- Joins a derailleur's two links to its swinging chain cage. Outdoors, greased inside; 200,000 a year.
- Datum: cage pivot axis at the wheel-side end face; Z away from the wheel.
- Link pins, 3.44 mm, along Y at X −13, Z 27.5 and 16; link flanges 10.5 mm apart inside.
- Cage pivot: a 9.9 mm journal at the outer end, its 11.5 mm head seating at Z 28.5 with end float. A 15.42 mm ring turns in the mouth to Z 2.65. Each bearing takes 80 N.
- Cage spring between them, 14.7 mm outside; its 1.7 mm axial leg stands at radius 6.8, angle −72°, up to Z 28.2.
- Two M3 limit screws along X at Y ±12.2, Z 21.75, tips at X −12.5, heads toward +X; up to 240 N.
- Cage tabs circle at radius 11.6 to 14.6, up to Z 3.55. One stops on a face along the −25° ray, the other on its back, 3.8 mm behind at radius 11.6. Load 55 N. For assembly, the cage is lifted 2.1 mm to pass.

The two bearings must line up, so barrel and journal hole are bored in one set-up. The body is investment cast steel, chromed: a barrel, ears, screw lugs and a rib in one piece.

The barrel is 18 mm outside and 28.5 mm long. A 15.5 mm bore, 25 mm deep, leaves a 1.25 mm wall and a 3.5 mm floor. The floor's 10 mm hole carries the journal, and the mouth carries the ring, about 25 mm away. That long base keeps the cage from tilting.

A 1.8 mm hole through the floor takes the spring leg, with a countersink on the outside. The link ears are 10.1 mm wide with 1.65 mm of steel round each pin hole. The screw lugs give 5 mm of thread.

One rib serves both tabs. It starts at Z 1.5, so a tab overlaps it by 2.05 mm and passes when the cage is lifted 2.1 mm.

The model, in FreeCAD:

```python
"""Lower knuckle."""

from math import cos, hypot, radians, sin

import FreeCAD as App
import Part
from FreeCAD import Vector

LINK_SPACING = 11.5
PIN_HOLE = 3.5
EAR_R, EAR_W = 3.4, 10.1
CAST_R = 0.7
SHOULDER_W = 13.5
BARREL_D, BARREL_H, BARREL_SHOULDER = 18, 28.5, 8.5
BARREL_BORE, BARREL_DEPTH, JOURNAL, BARREL_LEAD = 15.5, 25, 10, 0.3
LOWER_PIN = (-13, 27.5)
SCREW_Y, SCREW_Z = 12.2, LOWER_PIN[1] - LINK_SPACING / 2
SCREW_LUG_X, SCREW_LUG_R = (-10.3, -5.3), 2.6
RIB, RIB_Z = [(0, -8), (0, -13.2, 0.8), (-3.3, -13.2, 1.2), (-4.8, -7)], (1.5, 20.5)
BEAD, BEAD_H = [(-4, -7.4), (-4, -8.9), (-5.4, -8.3, 0.4), (-5.4, -6.5)], 22.5  # step along the root of the rib
ANCHOR_ANGLE, ANCHOR_HOLE, ANCHOR_MOUTH = -72, 1.8, 2.3
SCREW_D = 3
CAGE_ANGLE = 65
COIL_R = 6.5
LEG_R = 2
ANCHOR_R = hypot(COIL_R, LEG_R)

X, Y, Z = Vector(1, 0, 0), Vector(0, 1, 0), Vector(0, 0, 1)


def polar(r, angle):
    return r * cos(radians(angle)), r * sin(radians(angle))


def prism(corners, bottom, top):
    """An upright prism through corners (x, y) or (x, y, radius)."""
    points = [Vector(c[0], c[1], bottom) for c in corners]
    body = Part.Face(Part.makePolygon(points + points[:1])).extrude(Z * (top - bottom))
    for x, y, radius in (c for c in corners if len(c) == 3):
        middle = Vector(x, y, (bottom + top) / 2)
        corner = min(body.Edges, key=lambda e: e.CenterOfMass.distanceToPoint(middle))
        body = body.makeFillet(radius, [corner])
    return body


def mirrored(corners):
    """The way back along these corners, on the other side of y = 0."""
    return [(x, -y, *radius) for x, y, *radius in reversed(corners)]


def rise(edge, axis):
    """How far an edge runs along an axis, from end to end."""
    return abs((edge.Vertexes[-1].Point - edge.Vertexes[0].Point).dot(axis))


def round_ends(body, axis):
    """Fillet the rims of both end faces of a body extruded along axis."""
    return body.makeFillet(CAST_R, [e for e in body.Edges if rise(e, axis) < 1e-6])


def ears(pin, radius, root, top):
    """A knuckle's two link ears, on a web that runs back to x = root."""
    x, outer = pin
    inner = outer - LINK_SPACING
    bottom = inner - radius / 2
    # drawn flat, then stood up
    web = Part.makeBox(root - x, top - bottom, EAR_W, Vector(x, bottom, -EAR_W / 2))
    rounds = [Part.makeCylinder(radius, EAR_W, Vector(x, y, -EAR_W / 2)) for y in (outer, inner)]
    body = web.multiFuse(rounds).removeSplitter()
    creases = [e for e in body.Edges if rise(e, Z) > 1e-6 and e.CenterOfMass.x < root - 1e-3]
    return body.makeFillet(1, creases).rotated(Vector(), X, 90)


barrel = Part.makeCylinder(BARREL_D / 2, BARREL_H)
barrel = barrel.makeFillet(CAST_R, [e for e in barrel.Edges if e.CenterOfMass.z > BARREL_H - 1e-3])

half = [(-BARREL_SHOULDER, SHOULDER_W / 2 - 0.2, 1), (-BARREL_D / 6, SHOULDER_W / 2 + 0.7, 1)]
shoulder = round_ends(
    prism(half + mirrored(half), BARREL_H - LINK_SPACING - EAR_R, BARREL_H), Z
)

lug_length = SCREW_LUG_X[1] - SCREW_LUG_X[0]
p1, p2, p3, p4, p5, p6 = [
    Vector(SCREW_LUG_X[0], y, SCREW_Z + z)
    for y, z in (
        (SCREW_Y, -SCREW_LUG_R),
        (SCREW_Y + SCREW_LUG_R, 0),
        (SCREW_Y, SCREW_LUG_R),
        (-SCREW_Y, SCREW_LUG_R),
        (-SCREW_Y - SCREW_LUG_R, 0),
        (-SCREW_Y, -SCREW_LUG_R),
    )
]
slot = Part.Wire([
    Part.Arc(p1, p2, p3).toShape(),
    Part.LineSegment(p3, p4).toShape(),
    Part.Arc(p4, p5, p6).toShape(),
    Part.LineSegment(p6, p1).toShape(),
])
lugs = round_ends(Part.Face(slot).extrude(X * lug_length), X)

knuckle = (
    barrel.fuse(shoulder)
    .fuse(ears(LOWER_PIN, EAR_R, -JOURNAL / 2 - 1, BARREL_H))
    .fuse(lugs)
)
for section, top in ((RIB, RIB_Z[1]), (BEAD, BEAD_H)):  # stop rib for the tabs of the cage
    knuckle = knuckle.fuse(prism(section, RIB_Z[0], top).rotated(Vector(), Z, CAGE_ANGLE))
knuckle = knuckle.removeSplitter()

bore_profile = Part.makePolygon([
    Vector(0, 0, 0),
    Vector(BARREL_BORE / 2 + BARREL_LEAD, 0, 0),
    Vector(BARREL_BORE / 2, 0, BARREL_LEAD),
    Vector(BARREL_BORE / 2, 0, BARREL_DEPTH),
    Vector(JOURNAL / 2, 0, BARREL_DEPTH),
    Vector(JOURNAL / 2, 0, BARREL_H),
    Vector(0, 0, BARREL_H),
    Vector(0, 0, 0),
])
bore = Part.Face(bore_profile).revolve(Vector(), Z, 360)

pin_holes = [
    Part.makeCylinder(
        PIN_HOLE / 2, EAR_W, Vector(LOWER_PIN[0], -EAR_W / 2, LOWER_PIN[1] - drop), Y
    )
    for drop in (0, LINK_SPACING)
]
screw_holes = [
    Part.makeCylinder(SCREW_D / 2, lug_length, Vector(SCREW_LUG_X[0], y, SCREW_Z), X)
    for y in (-SCREW_Y, SCREW_Y)
]

anchor_x, anchor_y = polar(ANCHOR_R, ANCHOR_ANGLE)
mouth_depth = (ANCHOR_MOUTH - ANCHOR_HOLE) / 2
anchor_hole = Part.makeCylinder(
    ANCHOR_HOLE / 2, BARREL_H - BARREL_DEPTH, Vector(anchor_x, anchor_y, BARREL_DEPTH)
)
anchor_mouth = Part.makeCone(
    ANCHOR_HOLE / 2,
    ANCHOR_MOUTH / 2,
    mouth_depth,
    Vector(anchor_x, anchor_y, BARREL_H - mouth_depth),
)

result = knuckle
for tool in [bore, *pin_holes, *screw_holes, anchor_hole, anchor_mouth]:
    result = result.cut(tool)
result = result.removeSplitter()
Part.show(result)
```
